Anchor the mains cord in a power tool's plastic handle, so that a pull never reaches the terminals.

The cord is rubber-sheathed, 9 mm across. Heights are from its axis, plus toward the open side of the shell.
- Two posts of the shell, 6.5 across, stand 9 to each side of the cord. Their tops are at 0, with pilot holes for 2.9 mm tapping screws, 13 long.
- Between them, a saddle 2 wide runs across under the cord, at -4.

The anchor has to hold 100 N of pull and must not cut the sheath, however hard the screws are driven. It is insulating by rule, and comes off when a cord is changed. Count: 3,000 a year.

The squeeze must not depend on who drives the screws. So the clamp has two feet, 4 mm high, that land on the shell's posts and stop it there.

Between the feet a bar 3 mm thick passes over the cord at +4. A rib 0.8 mm high and 1.6 wide lies across the cord, opposite the saddle. The cord is pinched from 9 to 7.2 mm at that line: a hold against pull, limited by the feet. Whether it bears the full 100 N hangs on the stiffness and grip of the real cord, and is not yet shown: pull a clamped cord at 100 N before the clamp is released, and make the rib higher if the cord slips. The rib's edges are rounded to spare the rubber.

The clamp is moulded in flame-retardant PA6-GF30, which insulates and is stiff enough for a bar this short. It is 26 mm long and 8 wide, with two 3.2 mm holes 18 apart. The feet match the posts at 6.5 mm and taper slightly, so they leave the mould.

The part in OpenSCAD (millimetres):

```openscad
// Cord clamp. Its feet seat on the shell's posts when its rib has squeezed the cord.
// z = 0 is the bar's underside, 4 above the cord's axis; the cord runs along y.

$fn = 96;

DRAFT = 1.5;
MOULD_DRAFT = 1;
CORD_CLAMP_SPAN = 18;
CORD_CLAMP_Y = 4;
CORD_CLAMP_T = 3;

FOOT_FILLET = 0.5;
RIB = [8, 1.6];
RIB_H = 0.8;
RIB_CORNER = 0.6;
RIB_EDGE = 0.2;
eps = 0.01;

posts = [for (side = [-1, 1]) [side * CORD_CLAMP_SPAN / 2, 0]];

function arc(centre, r, a0, a1, steps = 24) =
    [for (i = [0:steps]) let (a = a0 + (a1 - a0) * i / steps) centre + r * [cos(a), sin(a)]];

// The fillet at z = 0 around a boss of radius r there, as (radius, z) from the plate down to the drafted wall.
function foot(r, draft, fillet = FOOT_FILLET) =
    arc([r + fillet * (1 - sin(draft)) / cos(draft), -fillet], fillet, 90, 180 - draft);

// The rounded edge at the end of a drafted wall, as (radius, z) from the wall to the end face.
function end_edge(r, h, draft, edge) =
    arc([r - (edge + (h - edge) * sin(draft)) / cos(draft), edge - h], edge, -draft, -90);

// A moulding's boss, which is d across at z = 0 and narrows downward over h.
module tapered(d, h, draft = MOULD_DRAFT) {
    flare = foot(d / 2, draft);
    rotate_extrude()
        polygon(concat(
            [[0, eps], [flare[0][0], eps]],
            flare,
            [[d / 2 - h * tan(draft), -h], [0, -h]]
        ));
}

// A rounded rectangle whose corner radius follows the (radius, z) profile from top to bottom.
module drafted(size, radius, profile) {
    steps = $fn / 4;
    n = 4 * (steps + 1);
    core = size / 2 - [radius, radius];
    corners = [[1, 1], [-1, 1], [-1, -1], [1, -1]];
    points = [
        for (p = profile, q = [0:3], i = [0:steps])
            let (a = 90 * (q + i / steps))
            [corners[q][0] * core[0] + p[0] * cos(a), corners[q][1] * core[1] + p[0] * sin(a), p[1]]
    ];
    sides = [
        for (k = [0:len(profile) - 2], i = [0:n - 1])
            let (j = (i + 1) % n)
            [k * n + i, k * n + j, (k + 1) * n + j, (k + 1) * n + i]
    ];
    top = [for (i = [n - 1:-1:0]) i];
    bottom = [for (i = [0:n - 1]) (len(profile) - 1) * n + i];
    polyhedron(points, concat([top], sides, [bottom]), convexity = 4);
}

module rib() {
    flare = foot(RIB_CORNER, DRAFT);
    drafted(RIB, RIB_CORNER, concat(
        [[flare[0][0], eps]],
        flare,
        end_edge(RIB_CORNER, RIB_H, DRAFT, RIB_EDGE)
    ));
}

difference() {
    union() {
        linear_extrude(CORD_CLAMP_T)
            hull()
                for (at = posts) translate(at) circle(d = 8);
        for (at = posts) translate(at) tapered(6.5, CORD_CLAMP_Y);
        rib();
    }
    for (at = posts)
        translate([at[0], at[1], -CORD_CLAMP_Y - eps])
            cylinder(d = 3.2, h = CORD_CLAMP_Y + CORD_CLAMP_T + 2 * eps);
}
```
